- Holds a ball screw's bearing pair in its housing block and carries a rubber buffer ring.
- Datum: the screw's axis and the block's face.
- Bearings: outer rings 15 mm across, standing up to 0.1 mm proud of the face. The inner rings turn and are 8.9 mm across.
- Block: two M3 threads, 11.5 mm either side of the axis.
- Buffer ring: 16 mm across and 3.5 mm thick, with a 12.5 mm neck that wants 0.5 mm of squeeze and reaches 2.5 mm in.
- Thrust: up to 268 N, either way.
- Room: the nut's flange stops 7.5 mm from the block's face and should miss the buffer by 0.8 mm. Its own screw heads stand 1.65 mm out of it, 11.5 mm either side of the axis. The cover's sides are 31.8 mm apart, 9 mm above the axis.
- 90 a year.

The part must press on the outer rings only, so it is a flat plate with a 12 mm hole: it bears on the rings from 12 to 15 mm and clears the turning inner rings by 1.5 mm all round. The same hole grips the buffer's neck.

At 3 mm thick, the plate and buffer leave 0.9 mm before the nut's flange. Beside the buffer the gap is 4.4 mm, but there the flange's screw heads face this plate's screws. Two raised heads of 1.65 mm would meet once the buffer gives 0.2 mm, so both holes are countersunk. The outline is 31 x 18 mm, just inside the cover.

Thrust bends the plate across the hole, where 6 mm of width is left: 134 N × 7.2 mm / 9 mm³ = 107 MPa, well under 6061-T6's yield of about 275 MPa. Clamping the proud rings bends it more. The two screws must pull harder than the thrust's 134 N each, or the bearings shift, but at 344 N each the plate yields. So they are drawn up gently, to 0.15 N m, and held with thread lock: that is about 250 N each and 200 MPa, to which the thrust adds little, as the plate is far softer than the rings. The 1 N m or so that an M3 screw usually gets would bend the plate for good.

A flat outline with one hole is quickest laser cut; the screw holes are drilled and countersunk in a jig.

CAD program (FreeCAD, mm):

```python
"""Bearing retainer. z runs along the screw's axis, away from the block, from the face on the bearings; x points up."""

import FreeCAD as App
import Part
from FreeCAD import Vector

SIDES = (-1, 1)
CLEARANCE = {2.5: 2.9, 3: 3.4, 4: 4.5, 5: 5.5, 6: 6.6}
SINK = 2.24  # ISO 10642 head, in thread diameters
RETAINER, RETAINER_HOLE, RETAINER_SCREW_Y = (31, 18, 3), 12, 11.5


def drilled(shape, points, d, depth):
    for point in points:
        shape = shape.cut(Part.makeCylinder(d / 2, depth, point - Vector(0, 0, depth)))
    return shape


def countersunk(shape, points, size, depth):
    shape = drilled(shape, points, CLEARANCE[size], depth)
    height = (SINK - 1) * size / 2
    for point in points:
        shape = shape.cut(Part.makeCone(size / 2, SINK * size / 2, height, point - Vector(0, 0, height)))
    return shape


def plate(length, width, thickness, radius=2):
    box = Part.makeBox(length, width, thickness, Vector(-length / 2, -width / 2, 0))
    corners = [e for e in box.Edges if abs(e.CenterOfMass.z - thickness / 2) < 1e-6]
    return box.makeFillet(radius, corners)


w, h, t = RETAINER
retainer = plate(h, w, t)
retainer = drilled(retainer, [Vector(0, 0, t)], RETAINER_HOLE, t)
retainer = countersunk(retainer, [Vector(0, s * RETAINER_SCREW_Y, t) for s in SIDES], 3, t)

result = retainer
Part.show(result)
```
